Please design the heat sink for the 13 W controller on a plug-in card. Take the chip's centre and the board's face as datum.

- A 20 mm square thermal pad on the chip puts the sink's underside at 2.8 mm.
- Four push pins, 3 mm in shank and 6 mm in head, stand on a 52.6 mm (along the air) by 44.8 mm pattern. Their heads' undersides are at 9.8 mm.
- A 5.6 mm spring under each head must be 5 mm long when fitted, giving 9 N.
- Nothing may rise above 14.47 mm. Stay within 34 mm of the centre along the air and 27.5 mm across it.

Air comes at 2.5 m/s and 35 °C, and the chip must stay under 105 °C. The sink may weigh 60 g. We build 100,000 cards a year.

Heads at 9.8 mm, less 5 mm of spring and the 2.8 mm seat, leave a base 2 mm thick.

I use aluminium 6063, extruded, sawn to 60 mm and black anodised. The sink weighs about 31 g; the same shape in copper would weigh 103 g, over the limit.

Ten fins run along the air on a 5.65 mm pitch. Over 60 mm the slowed air on each face grows to about 3 mm, so the 4.35 mm gaps are already full and closer fins would gain little. The fins taper from 1.3 to 0.9 mm and have rounded roots, which suits the extrusion die. The top comes to 13.8 mm.

With about 0.012 m² of surface and 25 W/m²K assumed, the sink runs some 43 °C above the air, to be tested.

The two outer fins on each side are milled away for 8 mm at both ends, so the pin heads and springs have room. The corners are open to the cutter. Four 3.2 mm holes pass the pins.

The model, in FreeCAD:

```python
"""Main heat sink; x runs along the air, z = 0 is its underside, 2.8 mm above the board's face."""

import FreeCAD as App
import Part
from FreeCAD import Vector

HOLE_D = 3.2
SINK_L, SINK_H, SINK_BASE = 60, 11, 2
FINS, FIN_PITCH, FIN_TIP, FIN_ROOT = 10, 5.65, 0.9, 1.3
SINK_W = (FINS - 1) * FIN_PITCH + FIN_ROOT
CORNER_L, CORNER_FINS = 8, 2
PIN_SPAN = (52.6, 44.8)


def main_sink_section():
    points = [(-SINK_W / 2, 0)]
    for i in range(FINS):
        y = (i - (FINS - 1) / 2) * FIN_PITCH
        points += [
            (y - FIN_ROOT / 2, SINK_BASE),
            (y - FIN_TIP / 2, SINK_H),
            (y + FIN_TIP / 2, SINK_H),
            (y + FIN_ROOT / 2, SINK_BASE),
        ]
    points.append((SINK_W / 2, 0))
    return points


section = [Vector(-SINK_L / 2, y, z) for y, z in main_sink_section()]
sink = Part.Face(Part.makePolygon(section + section[:1])).extrude(Vector(SINK_L, 0, 0))

# fin tips and the roots between the fins
fin_edges = [
    e
    for e in sink.Edges
    if e.BoundBox.XLength > 1 and abs(e.CenterOfMass.y) < SINK_W / 2 - 0.01
]
sink = sink.makeFillet(0.4, fin_edges)

# the outer fins make room for the pins
corner_w = CORNER_FINS * FIN_PITCH
corners = []
holes = []
for sx in (-1, 1):
    for sy in (-1, 1):
        x = sx * (SINK_L - CORNER_L) / 2
        y = sy * (FINS - CORNER_FINS) * FIN_PITCH / 2
        corners.append(
            Part.makeBox(
                CORNER_L,
                corner_w,
                SINK_H,
                Vector(x - CORNER_L / 2, y - corner_w / 2, SINK_BASE),
            )
        )
        pin = Vector(sx * PIN_SPAN[0] / 2, sy * PIN_SPAN[1] / 2, 0)
        holes.append(Part.makeCylinder(HOLE_D / 2, SINK_H, pin))

result = sink.cut(corners).cut(holes).removeSplitter()
Part.show(result)
```
